In each of a robot's two shoulder motors, this hub joins a magnet ring to the motor shaft; 120 are made a year. From the shaft's shoulder, the steel shaft is 16.03 mm in diameter for 14 mm, and the ring, with a 72 mm bore, runs from 0 to 54 mm with only 0.6 mm of air to the stator round it. A fixed bearing boss 40 mm across ends 1 mm in front of the shoulder; outside that boss there is 5.5 mm free in front, and from behind a fixed cup 64 mm across reaches in to 29 mm, with a 30 mm boss on it to 23 mm. The hub passes 8.2 N m at up to 400 rpm, and its inertia is felt by a weak patient.

Low inertia calls for aluminium, and the 0.6 mm air gap calls for one true axis, so the bore and the ring's seat are turned together.

A 14 mm web fills the shaft's seat. Its bore is 16 mm, an interference of 0.03 mm. To pass 8.2 N m at a friction of 0.12, the fit needs only 8,200 / (0.12 x π x 16 x 14 x 8) = 12 MPa of pressure.

From the web a 3 mm rim runs back under the whole ring. Behind the web the hub is hollow, 66 mm across, which leaves 1 mm round the fixed cup. The rim is 0.03 mm under the ring's bore, for a thin film of adhesive over the full 54 mm. A lip in front, 2 mm thick and 2 mm high, sets the ring's place while the adhesive cures, and stays within the room before the shoulder.

The part in FreeCAD (millimetres):

```python
"""Shoulder rotor hub. z runs toward the back, and the shaft's shoulder lies at z = -2."""

import FreeCAD as App
import Part
from FreeCAD import Vector

LEAD_IN = 0.5
SHOULDER_MOTOR = dict(stack=50, bore=72)
HUB_SEAT = 16


def turned(*profile):
    """Revolves corners (radius, z) about z."""
    points = [Vector(r, 0, z) for r, z in profile]
    face = Part.Face(Part.makePolygon(points + points[:1]))
    return face.revolve(Vector(0, 0, 0), Vector(0, 0, 1), 360)


def hub_profile(motor):
    r, end = motor["bore"] / 2 - 0.015, motor["stack"] + 2
    return [
        (HUB_SEAT / 2, -2 + LEAD_IN),
        (HUB_SEAT / 2 + LEAD_IN, -2),
        (r - 3, -2),
        (r - 3, -4),
        (r + 2, -4),
        (r + 2, -2),
        (r, -2),
        (r, end - LEAD_IN),
        (r - LEAD_IN, end),
        (r - 3, end),
        (r - 3, 12),
        (HUB_SEAT / 2, 12),
    ]


result = turned(*hub_profile(SHOULDER_MOTOR))
Part.show(result)
```
